- Joins two 10 mm acrylic panels that meet at a right angle inside a cube-shaped satellite. It shows through them, so looks count.
- Datum: the heel line where the panels' inner faces meet, measured from mid-length.
- At four of its eight places the first panel is the roof, with a 0.5 mm aluminium ground sheet between roof and angle. There the heel lies 0.5 mm below the panels' corner, and the angle is earthed by bare contact with the sheet.
- Screws through the first panel: M4 at −138, −53, 32 and 117 mm along, 16 mm from the heel.
- Screws through the second panel: M4 at −117, −32, 53 and 138 mm along, 16 mm from the heel.
- Each screw clamps with 375 N. The inside can't be reached with a spanner once the cube is closed.
- Free length between neighbours, at the tightest of its places: 324 mm.
- Indoor use and transport, −20 to +30 °C.
- Eight in each satellite, sixteen a year.

A closed cube rules out loose nuts, so the angle has to hold its own threads. Three millimetres of aluminium is thin for an M4 thread that is undone often. I drill eight 5.4 mm holes for pressed-in clinch nuts instead.

The section is extruded 6061-T6 angle, 28 × 28 × 3 mm. That isn't a usual stock size, so I mill 2 mm off each leg of 30 × 30 × 3 mm angle. Trimming stock and sawing it to length needs no bending tool and gives a square heel that sits tight in the corner of the panels. The inner root has a 5 mm radius, which ends 8 mm from the heel. A nut body 7.9 mm wide, centred at 16 mm, starts at 12 mm, so it seats on flat metal. Outside the hole there are still 9.3 mm to the leg's edge.

At 320 mm long it leaves 2 mm at each end in the tightest place. Gold anodising finishes it, as it is on view. On the four under the roof, the face against the ground sheet is masked, because anodising insulates.

The part in CadQuery (millimetres):

```python
"""Frame angle."""

import cadquery as cq

ANGLE_L, ANGLE_T, ANGLE_ROOT = 320, 3, 5
ANGLE_LEG = 28
GAUGE = 16
ANGLE_PITCH = 85
STAGGER = 21
ANGLE_FOOT = [(k - 1.5) * ANGLE_PITCH - STAGGER / 2 for k in range(4)]
ANGLE_WEB = [x + STAGGER for x in ANGLE_FOOT]
CLINCH = {4: (5.4, 7.9), 5: (6.4, 8.7)}  # shank, body


def bores(plane, xs, d, depth):
    return cq.Workplane(plane).pushPoints([(x, GAUGE) for x in xs]).circle(d / 2).extrude(depth)


leg = ANGLE_LEG
thread = 4

bar = (
    cq.Workplane("YZ")
    .polyline([(0, 0), (leg, 0), (leg, ANGLE_T), (ANGLE_T, ANGLE_T), (ANGLE_T, leg), (0, leg)])
    .close()
    .extrude(ANGLE_L / 2, both=True)
    .edges(cq.selectors.NearestToPointSelector((0, ANGLE_T, ANGLE_T)))
    .fillet(ANGLE_ROOT)
    .cut(bores("XY", ANGLE_FOOT, CLINCH[thread][0], ANGLE_T))
    .cut(bores("XZ", ANGLE_WEB, CLINCH[thread][0], -ANGLE_T))
)

result = bar
```
